- Mast-side wall of the box-shaped fork carriage on a stacker.
- Datum: truck centreline and floor, forks down.
- Two solid fork heels, 50 mm deep, fill y ±62 to ±328 up to z 190. Each brings 4.1 kN m from its fork.
- A scanner looks out between the heels, so that space stays open.
- A bent band closes the box. Its inside is at y ±355, z 50 and z 450, with the upper corners cut off from (355, 324) to (297, 450).
- The box is 50 mm deep, and its other wall takes 12 mm of that.
- Welded on the mast side: roller plates at y ±271 (13 kN per roller) and chain lugs at y ±223, z 290 to 320 (7.4 kN each).
- A junction box sits at y 106, z 410, on two M4 screws 84 mm apart. Five leads of 3 to 6 mm pass from it into the carriage.
- 400 a year.

Each fork tries to tip its heel out of the box. The two walls resist as a pair, one pulled and one pushed. With 12 mm plates in a 50 mm box their middles are 38 mm apart, so 4.1 kN m becomes 108 kN in each wall. Across the heel's 266 mm width that is 34 MPa, which leaves room for the rollers' and chains' local pulls. Weldable S355 suits it.

The plate is laser-cut to fit inside the band. Its lower edge stops at z 190, on top of the heels, and leaves the scanner's view free between them. Outside each heel a narrow horn, 27 mm wide, runs down to z 50, so the heel is welded along its side as well.

A 50 x 30 mm window with rounded corners lets the leads in behind the junction box, whose M4 threads are tapped directly into the plate.

The part in FreeCAD (millimetres):

```python
"""Carriage back."""

import math
import FreeCAD as App
import Part
from FreeCAD import Vector

LEG_Y = 195
CARRIAGE_X = 438
HEEL_X = 488
CARRIAGE_Y = 360
CARRIAGE_Z = 45
CARRIAGE_TOP = 455
CARRIAGE_T = 12
HEEL_Y = 133
HEEL_TOP = 190
JUNCTION_Y = 106
JUNCTION_Z = 410
X = Vector(1, 0, 0)
SIDES = (-1, 1)


def tan(degrees):
    return math.tan(math.radians(degrees))


def outline(*corners):
    """A face inside corners (y, z); a third number rounds that corner."""
    points, turns, edges = [Vector(0, *c[:2]) for c in corners], [], []
    for k, (corner, p) in enumerate(zip(corners, points)):
        if len(corner) > 2 and corner[2]:
            a, b = (points[k - 1] - p).normalize(), (points[(k + 1) % len(points)] - p).normalize()
            half = a.getAngle(b) / 2
            reach, bulge = corner[2] / math.tan(half), corner[2] * (1 / math.sin(half) - 1)
            turns.append((p + a * reach, p + (a + b).normalize() * bulge, p + b * reach))
        else:
            turns.append((p,))
    for turn, following in zip(turns, turns[1:] + turns[:1]):
        if len(turn) == 3:
            edges.append(Part.Arc(*turn).toShape())
        if (following[0] - turn[-1]).Length > 1e-6:
            edges.append(Part.LineSegment(turn[-1], following[0]).toShape())
    return Part.Face(Part.Wire(edges))


def oblong(u0, u1, v0, v1, r=0):
    return outline((u0, v0, r), (u1, v0, r), (u1, v1, r), (u0, v1, r))


def symmetric(*half):
    """The face whose half at +y has these corners."""
    return outline(*half, *[(-c[0], *c[1:]) for c in reversed(half)])


def front(face, x0, x1):
    """Extrudes a face in (y, z)."""
    return face.translated(X * x0).extrude(X * (x1 - x0))


def tap(d, length, places, past=6):
    """Tapped holes for these screws, which run on past their tips."""
    return [Part.makeCylinder(d / 2, length + past, p, X) for p in places]


SHOULDER_Y, SHOULDER_Z, BAND_T, BAND_END = 300, 325, 5, LEG_Y + HEEL_Y


def carriage_face():
    """What band and heels leave for the carriage's plates; the rear scanner looks out between the heels."""
    slant = math.degrees(math.atan2(CARRIAGE_Y - SHOULDER_Y, CARRIAGE_TOP - SHOULDER_Z))
    y, top = CARRIAGE_Y - BAND_T, CARRIAGE_TOP - BAND_T
    return symmetric(
        (BAND_END, HEEL_TOP),
        (BAND_END, CARRIAGE_Z + BAND_T),
        (y, CARRIAGE_Z + BAND_T, BAND_T),
        (y, SHOULDER_Z - BAND_T * tan(slant / 2), BAND_T),
        (SHOULDER_Y - BAND_T * tan(45 - slant / 2), top, BAND_T),
    )


plate = front(carriage_face(), CARRIAGE_X, CARRIAGE_X + CARRIAGE_T)
window = front(oblong(JUNCTION_Y - 25, JUNCTION_Y + 25, JUNCTION_Z - 15, JUNCTION_Z + 15, 10), CARRIAGE_X, HEEL_X)  # for the sensors' cables
junction_screws = tap(4, 10, [Vector(CARRIAGE_X - 4, JUNCTION_Y + s * 42, JUNCTION_Z) for s in SIDES])
plate = plate.cut([window] + junction_screws)

result = plate
Part.show(result)
```
